At the rear of an air cylinder, a cover with a threaded skirt carries a protective tube that people unscrew by hand, with perhaps 5 Nm. The cover itself is free to turn in the barrel, and this part must stop it.

From the cylinder's axis: the barrel's end joins a 57 mm square and a 61 mm circle, with 7 mm radius lobes round four M6 bolts on a 50 mm square. It is open to 55 mm; cover the snap ring inside. The skirt, 48 mm across, comes out through the middle. It has a lengthwise keyway 6 mm wide whose floor is 20.5 mm from the axis, on the valve side.

The tube's rim, 50 mm outside, tightens against the part. Bolts are M6 × 150 with 1.6 mm washers; they pass 132 mm of barrel into threads 15 deep. It is in plain view in a clean room. Yearly: 200.

The bolts are there already, so a flat plate under their heads can hold the cover from turning. It is laser cut from 304, which needs no coating, and polished.

The 48.4 mm hole passes the skirt. A tongue on its edge, 5.7 mm wide, reaches in to 20.8 mm from the axis and lies in the keyway with 0.3 mm of play. Hand torque puts 5 Nm / 22.4 mm = 220 N on it. Over a root of 5.7 × 4 mm that is 10 MPa in shear.

The outline follows the barrel's lobes, so nothing stands out, and the plate covers the open end with its snap ring. At 4 mm thick it leaves 150 − 132 − 4 − 1.6 = 12.4 mm of bolt in the frame, twice the thread's diameter. The rim of the tube has a flat face to tighten on.

CAD program (FreeCAD, mm):

```python
"""Rear plate."""

import math

import FreeCAD as App
import Part
from FreeCAD import Vector

clearance = {3: 3.4, 4: 4.5, 5: 5.5, 6: 6.6}
bolt_pitch = 50  # four M6 on a square, as on a compact cylinder of 50 mm bore
bolts = [(i * bolt_pitch / 2, j * bolt_pitch / 2) for i, j in ((1, 1), (-1, 1), (-1, -1), (1, -1))]
lobe_r, barrel_flat, barrel_round, lobe_blend = 7, 57, 61, 3
keyway_w, keyway_floor, keyway_r = 6, 20.5, 1.5  # the rear plate's tongue lies in it and keeps the cover from turning with the tube
plate_t = 4
plate_hole, tongue_play = 48.4, 0.3


def lobed_outline():
    """The cylinder's square, with a lobe round each tie bolt."""
    flat = barrel_flat / 2
    bolt = Vector(*bolts[0], 0)
    round_end = Vector(flat, math.sqrt((barrel_round / 2) ** 2 - flat**2), 0)

    # the blend touches the flat and the lobe from outside
    blend_x = flat + lobe_blend
    blend_y = bolt.y - math.sqrt((lobe_r + lobe_blend) ** 2 - (blend_x - bolt.x) ** 2)
    blend = Vector(blend_x, blend_y, 0)
    to_lobe = (bolt - blend).normalize()
    blend_start = Vector(flat, blend_y, 0)
    blend_mid = blend + (to_lobe + Vector(-1, 0, 0)).normalize() * lobe_blend
    blend_end = blend + to_lobe * lobe_blend
    lobe_mid = bolt + Vector(1, 1, 0).normalize() * lobe_r

    # one corner, symmetric about its diagonal, up to the next flat
    half = [round_end, blend_start, blend_mid, blend_end]
    corner = half + [lobe_mid] + [Vector(p.y, p.x, 0) for p in reversed(half)]
    corner += [Vector(0, barrel_round / 2, 0), Vector(-round_end.y, round_end.x, 0)]

    edges = []
    for i in range(4):
        turn = App.Rotation(Vector(0, 0, 1), 90 * i)
        p = [turn.multVec(v) for v in corner]
        edges += [
            Part.LineSegment(p[0], p[1]).toShape(),
            Part.Arc(p[1], p[2], p[3]).toShape(),
            Part.Arc(p[3], p[4], p[5]).toShape(),
            Part.Arc(p[5], p[6], p[7]).toShape(),
            Part.LineSegment(p[7], p[8]).toShape(),
            Part.Arc(p[8], p[9], p[10]).toShape(),
        ]
    return Part.Face(Part.Wire(edges))


def keyway(height, play=0):
    """The rear cover's keyway, on the valve side (-X); with play, the rear plate's tongue."""
    width = keyway_w - play
    box = Part.makeBox(keyway_w, width, height, Vector(-keyway_floor - play - keyway_w, -width / 2, 0))
    upright = [e for e in box.Edges if e.BoundBox.ZLength > height / 2]
    return box.makeFillet(keyway_r, upright)


plate = lobed_outline().extrude(Vector(0, 0, plate_t))
holes = [Part.makeCylinder(clearance[6] / 2, plate_t, Vector(x, y, 0)) for x, y in bolts]
# turned so that the bore's seam lies under the tongue
holes.append(Part.makeCylinder(plate_hole / 2, plate_t).rotated(Vector(0, 0, 0), Vector(0, 0, 1), 180))
plate = plate.cut(holes)
plate = plate.fuse(keyway(plate_t, tongue_play)).removeSplitter()

result = plate
Part.show(result)
```
